A patient lift carries its sling on a spreader bar, a steel tube 30 mm in diameter with 4 mm walls. The bar hangs from its middle on one vertical 10 mm bolt and turns on it by hand. The bolt's hole weakens the tube just where bending peaks, at 190 N m with a 140 kg patient. We want a reinforcement round the tube there.

The bolt leaves 40 mm of length for bar, reinforcement and washers. A 1.5 mm thrust washer lies below and a 2 mm washer above, both 20 mm in diameter. The tube is already bent when your part goes on, with a centre-line radius of 300 mm on each side of the middle, so it has to pass a bend. The turning faces are rubbed constantly and wiped with disinfectant. One per lift.

After the washers 36.5 mm of the bolt's length is left, so the sleeve measures 36 mm across two milled flats, and the bar turns with 0.5 mm of play. The flats give both washers a level seat.

I turn it from stainless 304 and leave it bright. Paint would soon rub off under the washers, and the bare steel would rust.

The sleeve is 36 mm long. Over that length a 300 mm bend bows by 0.54 mm, so a 31 mm bore, 1 mm larger than the tube, slides round it. The outside is 39 mm in diameter. At the 10.2 mm bolt hole the sleeve alone still has about 2.3 cm³, so it could carry the full 190 N m at just over 80 MPa.

It is welded to the tube at both ends with 309L wire, which suits stainless on plain steel. The hole is then drilled through sleeve and tube together, so the two line up.

CAD program (CadQuery, mm):

```python
"""Bar sleeve. Welded round the bar at both ends, it carries the moment past the swivel's hole; its lower flat lies on the thrust washer. Here the tube runs along z and the upright bolt along y, with +y up."""

import cadquery as cq

PIN_HOLE = 10.2
SLEEVE_D = 39
SLEEVE_L = 36
SLEEVE_FLATS = 36
SLEEVE_PLAY = 0.5  # a side: the sleeve passes over the bar's bend, and is welded on with the bar lying in it
BAR_D = 30

sleeve = (
    cq.Workplane("XY")
    .circle(SLEEVE_D / 2)
    .circle(BAR_D / 2 + SLEEVE_PLAY)
    .extrude(SLEEVE_L / 2, both=True)
    .faces("<Z or >Z")
    .edges()
    .chamfer(0.5)
    .intersect(cq.Workplane("XY").box(SLEEVE_D, SLEEVE_FLATS, SLEEVE_L))
    .cut(cq.Workplane("XZ").circle(PIN_HOLE / 2).extrude(SLEEVE_D / 2, both=True))
)

result = sleeve
```
